- Swinging half of a house-door hinge. It turns on an upright 6.75 mm pin and rests on a thrust bearing.
- Datum: pin axis at mid-height; x along the leaf, z axial.
- Door mortise: square-cornered, for a plate 101.6 mm high and 2.2 mm thick, outer edge at x = 50.8. The screw face lies 0.8 mm from the axis plane.
- Number 9 screws, 82° heads 9 mm across, at x/z: 31.0/−38.1, 39.7/−12.7, 31.0/12.7, 39.7/38.1.
- Fixed knuckles, 11.4 mm across, fill z = −9.15 to 9.15 and everything beyond ±33.3. The barrel is flush with them. The middle one must never touch, though this leaf can sink 0.2 mm.
- Bearings stand on knuckle faces at z = ±27.3, held by pressed necks 7.58 mm across and 3 mm long, with 0.2 mm root radius.
- Loads: 300 N down, 100 N sideways.
- 500,000 a year, indoors, to match brass handles.

The mortise sets 2.2 mm strip, and the volume suits a progressive die. I choose DC01 steel, which curls well, and plate it with brass.

Curling to a 7.0 mm bore gives the flush 11.4 mm barrel and 0.25 mm of play on the pin. A plain curl would put the face 3.5 mm from the axis, so the tabs are swaged back first to reach 0.8 mm.

The two knuckles run from 9.6 to 27.3 mm either side of the middle. That leaves 0.45 mm at the middle knuckle, and 0.25 mm once the leaf has sunk.

Seats for the necks are reamed to 7.5 mm, a 0.08 mm press fit, and 4.5 mm deep so that the neck never bottoms. An 8 mm chamfered mouth clears the root radius.

Side load on one knuckle bends its tab to 100 × 7 / 14.3 = 49 MPa, well below yield. The 7.0 mm screw holes leave a 0.8 mm land under the countersinks.

CAD program (FreeCAD, mm):

```python
"""Door leaf."""

import FreeCAD as App
import Part
from FreeCAD import Vector
from math import cos, radians, sin, tan

HEIGHT = 101.6
WIDTH = 50.8  # axis to outer edge
T = 2.2
INNER_EDGE = 7  # from the axis
CORNER_R = 0.8
NOTCH_R = 1
EDGE_R = 0.3  # round the barrel's ends and on along the back's edges, as tumbled and polished
HOLE_D = 7
SINK_D = 9.4
SINK_ANGLE = 82  # for inch flat heads
HOLE_PITCH = 25.4
HOLE_INSETS = (19.8, 11.1, 19.8, 11.1)  # from the outer edge
HOLES = [(WIDTH - inset, (row - 1.5) * HOLE_PITCH) for row, inset in enumerate(HOLE_INSETS)]
BARREL_D = 11.4
BORE = BARREL_D - 2 * T
CLOSED_GAP = 1.6  # between the parallel closed leaves
SWAGE_R = T
SWAGE_ANGLE = 35
CURL_ANGLE = 310  # leaves an open seam at the leaf's face
FACE = CLOSED_GAP / 2
BACK = FACE + T
SWAGE_SPAN = BARREL_D / 2 + SWAGE_R  # the middle radii of swage and curl together
RAMP = (BARREL_D / 2 - BACK - SWAGE_SPAN * (1 - cos(radians(SWAGE_ANGLE)))) / sin(radians(SWAGE_ANGLE))
SWAGE_X = SWAGE_SPAN * sin(radians(SWAGE_ANGLE)) + RAMP * cos(radians(SWAGE_ANGLE))
END_KNUCKLE = 17.5
MID_KNUCKLE = 18.3
BEARING_H = 5.8
JOINT_GAP = 0.45  # each side of the middle knuckle, which must leave the load to the balls
END_PLAY = 0.4
END_Z = HEIGHT / 2 - END_KNUCKLE
SEAT_Z = END_Z - BEARING_H - END_PLAY / 2
JOINT_Z = MID_KNUCKLE / 2 + JOINT_GAP
DOOR_NOTCHES = [(-HEIGHT / 2 - T, -SEAT_Z), (-JOINT_Z, JOINT_Z), (SEAT_Z, HEIGHT / 2 + T)]
SEAT_D = 7.5
SEAT_DEPTH = 4.5
SEAT_MOUTH = 8


def curl(radius, angle):
    """A point about the pin's axis."""
    return Vector(radius * cos(radians(angle)), radius * sin(radians(angle)), 0)


def swage(radius, angle):
    """A point about the swage's axis, the angle counted from the plate's end."""
    return Vector(SWAGE_X - radius * sin(radians(angle)), BACK + SWAGE_R - radius * cos(radians(angle)), 0)


def along_y(edge):
    """Whether the edge's ends differ in y alone."""
    span = edge.Vertexes[-1].Point - edge.Vertexes[0].Point
    return abs(span.x) < 1e-6 and abs(span.z) < 1e-6


def make_sink(diameter, mouth, angle, depth):
    """A countersunk hole's cutter, its mouth at the origin and its hole toward -z."""
    sink_depth = (mouth - diameter) / 2 / tan(radians(angle / 2))
    profile = Part.makePolygon([
        Vector(0, 0, 0),
        Vector(mouth / 2, 0, 0),
        Vector(diameter / 2, 0, -sink_depth),
        Vector(diameter / 2, 0, -depth),
        Vector(0, 0, -depth),
        Vector(0, 0, 0),
    ])
    return Part.Face(profile).revolve(Vector(0, 0, 0), Vector(0, 0, 1), 360)


def make_leaf(notches):
    """The pin's axis is z, the plate lies toward +x, and its countersunk face looks to -y."""
    start = 90 - SWAGE_ANGLE
    middle = start + CURL_ANGLE / 2
    end = start + CURL_ANGLE
    face_outer = Vector(WIDTH, FACE, 0)
    face_inner = Vector(SWAGE_X, FACE, 0)
    back_inner = Vector(SWAGE_X, BACK, 0)
    back_outer = Vector(WIDTH, BACK, 0)
    outline = [
        Part.LineSegment(face_outer, face_inner),
        Part.Arc(face_inner, swage(SWAGE_R + T, SWAGE_ANGLE / 2), swage(SWAGE_R + T, SWAGE_ANGLE)),
        Part.LineSegment(swage(SWAGE_R + T, SWAGE_ANGLE), curl(BORE / 2, start)),
        Part.Arc(curl(BORE / 2, start), curl(BORE / 2, middle), curl(BORE / 2, end)),
        Part.LineSegment(curl(BORE / 2, end), curl(BARREL_D / 2, end)),
        Part.Arc(curl(BARREL_D / 2, end), curl(BARREL_D / 2, middle), curl(BARREL_D / 2, start)),
        Part.LineSegment(curl(BARREL_D / 2, start), swage(SWAGE_R, SWAGE_ANGLE)),
        Part.Arc(swage(SWAGE_R, SWAGE_ANGLE), swage(SWAGE_R, SWAGE_ANGLE / 2), back_inner),
        Part.LineSegment(back_inner, back_outer),
        Part.LineSegment(back_outer, face_outer),
    ]
    profile = Part.Face(Part.Wire([curve.toShape() for curve in outline]))
    profile.translate(Vector(0, 0, -HEIGHT / 2))
    leaf = profile.extrude(Vector(0, 0, HEIGHT))
    for low, high in notches:
        notch = Part.makeBox(2 * INNER_EDGE, 2 * BARREL_D, high - low, Vector(-INNER_EDGE, -BARREL_D, low))
        notch = notch.makeFillet(NOTCH_R, [e for e in notch.Edges if along_y(e)])
        leaf = leaf.cut(notch)
    corners = [e for e in leaf.Edges if along_y(e) and abs(abs(e.CenterOfMass.z) - HEIGHT / 2) < 1e-6]
    leaf = leaf.makeFillet(CORNER_R, corners)
    # the barrel's outside has the largest radius
    barrel_ends = [
        e for e in leaf.Edges
        if isinstance(e.Curve, Part.Circle) and abs(e.Curve.Radius - BARREL_D / 2) < 1e-6
    ]
    leaf = leaf.makeFillet(EDGE_R, barrel_ends)
    hole = make_sink(HOLE_D, SINK_D, SINK_ANGLE, 2 * T).rotated(Vector(0, 0, 0), Vector(1, 0, 0), 90)
    for x, z in HOLES:
        leaf = leaf.cut(hole.translated(Vector(x, FACE, z)))
    return leaf


# the cutter's cone flares on past the knuckle's end, into the notch
rise = 1
seat = make_sink(SEAT_D, SEAT_MOUTH + 2 * rise, 90, SEAT_DEPTH + rise)
seat = seat.translated(Vector(0, 0, SEAT_Z + rise))

result = make_leaf(DOOR_NOTCHES)
for turn in (0, 180):
    cutter = seat.rotated(Vector(0, 0, 0), Vector(1, 0, 0), turn)
    # turned so that the cutter's own seam falls in the curl's open seam and splits no face
    cutter = cutter.rotated(Vector(0, 0, 0), Vector(0, 0, 1), 15)
    result = result.cut(cutter)
Part.show(result)
```
